- Rotating half of a prosthetic hand's wrist: it carries the palm and turns in a fixed housing. Depths are from its mounting face, x and y from the axis.
- Bearings: two 6804 (20 × 32 × 7), tops at 9.5 and 21.5 mm, preloaded by an M20 × 1 nut below.
- Housing: 50 mm bore round the rim, to be wiped against dust.
- Detent track at 7.4 mm: 18 holes on radius 15.8. Press-in ball plungers, 6 mm body, 6 mm long under a 1 mm collar, must hold about 1.3 N m.
- A fixed 3 mm pin on radius 21, its top at 6.3 mm, must end the turn short of 360°.
- Palm chassis: M3 at (±16.5, −12) and (±9, −13), 2 mm pins at (±7, −19). Thumb mount: M3 at (−15.2, 2.2) and (−12, 9.7), pins at (−13, −2.6) and (−17.5, 10).
- A 10 × 7.4 mm cable plug passes through the middle.
- Load: 300 N sideways, 94 mm above the face. 150 a year.

The bearings, rim and thread must share one axis, so I turn plate and stem from one bar of 7075 in a single chucking and drill the holes in a jig.

The plug sets the bore at 15 mm, leaving a stem wall of 2.5 mm. At the upper bearing the push makes 32 N m on 537 mm³, or 60 MPa, which 7075 carries easily.

The upper bearing is pressed against a 22 mm shoulder. The lower one slides, so the nut can take out the play. Between them the stem is relieved to 19.6 mm.

The plate is 6 mm thick, the length of a plunger's body. Four plungers sit at 30, 70, 110 and 270°, all whole steps of 20° apart, so they drop in together. A 3 mm hole at radius 21 takes a pin that meets the fixed one. The M3 heads are countersunk into the underside, clear of the housing. The rim is 49.7 mm across, with a groove for a 1.5 mm O-ring as the wiper.

CAD program (build123d, mm):

```python
"""Wrist plate. The upper bearing is pressed on its stem; the lower one slides, so that the ring nut takes out the play.
z points to the palm, and its zero is 4 mm below the mounting face, at the middle of the O-ring's groove."""

import math
from build123d import *

CLEAR = {1.6: 1.8, 2: 2.3, 2.5: 2.9, 3: 3.4, 4: 4.5}
SINK = {2.5: 5.6, 3: 6.72}  # countersinks for ISO 10642 heads
DOWEL = 2
BEARING_PRESS = 0.006
WRIST_BEARING = (20, 32, 7)  # 6804
WRIST_BEARING_TOP, WRIST_ROWS = -5.5, 12  # and the distance between the two rows of balls
WRIST_BEARING_Z = [WRIST_BEARING_TOP - WRIST_BEARING[2] - k * WRIST_ROWS for k in (0, 1)]
WRIST_GAP = (WRIST_BEARING_TOP - WRIST_ROWS, WRIST_BEARING_Z[0])
PLATE_TOP, PLATE_BOTTOM, PLATE_D = 4, -2, 49.7
STEM_BORE = 15
STEM_SHOULDER = 22
STEM_RELIEF = 19.6
STEM_END = -29
SEAL_ROOT = 47.5
SEAL_GROOVE = 2
STOP_R = 21
STOP_ANGLE = 50
STOP_PIN = 3
PLUNGER_D = 6
INDEX_R = 15.8
INDEX_ANGLES = (30, 70, 110, 270)
CHASSIS_SCREWS, CHASSIS_PINS = [(-16.5, -12), (-9, -13), (9, -13), (16.5, -12)], [(-7, -19), (7, -19)]
MOUNT_SCREWS, MOUNT_PINS = [(-15.2, 2.2), (-12, 9.7)], [(-13, -2.6), (-17.5, 10)]
CUT = Mode.SUBTRACT


def polar(r, angle, z=None):
    x, y = r * math.cos(math.radians(angle)), r * math.sin(math.radians(angle))
    return (x, y) if z is None else (x, y, z)


def corners(*points):
    """An outline through corners (u, v) or (u, v, radius)."""
    runs = []
    for before, here, after in zip(points[-1:] + points[:-1], points, points[1:] + points[:1]):
        p = Vector(here[:2])
        if len(here) == 2:
            runs.append([p])
            continue
        a, b = (Vector(before[:2]) - p).normalized(), (Vector(after[:2]) - p).normalized()
        half, r = math.acos(a.dot(b)) / 2, here[2]
        runs.append([p + a * (r / math.tan(half)), p + (a + b).normalized() * (r / math.sin(half) - r), p + b * (r / math.tan(half))])
    return closed(runs)


def closed(runs):
    edges = []
    for run, following in zip(runs, runs[1:] + runs[:1]):
        if len(run) == 3:
            edges.append(Edge.make_three_point_arc(*run))
        if (following[0] - run[-1]).length > 1e-6:
            edges.append(Edge.make_line(run[-1], following[0]))
    return Face(Wire(edges))


def turned(*profile, mode=Mode.ADD, at=Location()):
    """A profile of corners (radius, z) or (radius, z, fillet), revolved about z."""
    add(at * Solid.revolve(Plane.XZ.location * corners(*profile), 360, Axis.Z), mode=mode)


def facing(point, way):
    return Plane(point, z_dir=way).location


def hole(d, start, end, mouth=0, at=Location()):
    """A hole between two points; mouth is the diameter of a 90 degree countersink at its start."""
    run = Vector(end) - Vector(start)
    entry = [(mouth / 2, 0), (d / 2, (mouth - d) / 2)] if mouth else [(d / 2, 0)]
    turned((0, 0), *entry, (d / 2, run.length), (0, run.length), mode=CUT, at=at * facing(start, run))


r, stem, seat, groove, (low, high) = PLATE_D / 2, WRIST_BEARING[0] / 2, (WRIST_BEARING[0] + BEARING_PRESS) / 2, SEAL_GROOVE / 2, WRIST_GAP
with BuildPart() as plate:
    turned((STEM_BORE / 2 + 0.4, STEM_END), (stem - 0.5, STEM_END), (stem, STEM_END + 0.5), (stem, low), (STEM_RELIEF / 2, low), (STEM_RELIEF / 2, high), (seat, high),
           (seat, WRIST_BEARING_TOP), (STEM_SHOULDER / 2, WRIST_BEARING_TOP), (STEM_SHOULDER / 2, PLATE_BOTTOM), (r, PLATE_BOTTOM),
           (r, -groove), (SEAL_ROOT / 2, -groove), (SEAL_ROOT / 2, groove), (r, groove), (r, PLATE_TOP),
           (STEM_BORE / 2 + 0.4, PLATE_TOP), (STEM_BORE / 2, PLATE_TOP - 0.4), (STEM_BORE / 2, STEM_END + 0.4))
    for x, y in CHASSIS_SCREWS + MOUNT_SCREWS:
        hole(CLEAR[3], (x, y, PLATE_BOTTOM), (x, y, PLATE_TOP), SINK[3])
    hole(STOP_PIN, polar(STOP_R, STOP_ANGLE, PLATE_BOTTOM), polar(STOP_R, STOP_ANGLE, PLATE_TOP))
    for angle in INDEX_ANGLES:
        hole(PLUNGER_D, polar(INDEX_R, angle, PLATE_BOTTOM), polar(INDEX_R, angle, PLATE_TOP))
    for x, y in CHASSIS_PINS + MOUNT_PINS:
        hole(DOWEL, (x, y, PLATE_TOP), (x, y, PLATE_BOTTOM))

result = plate.part
```
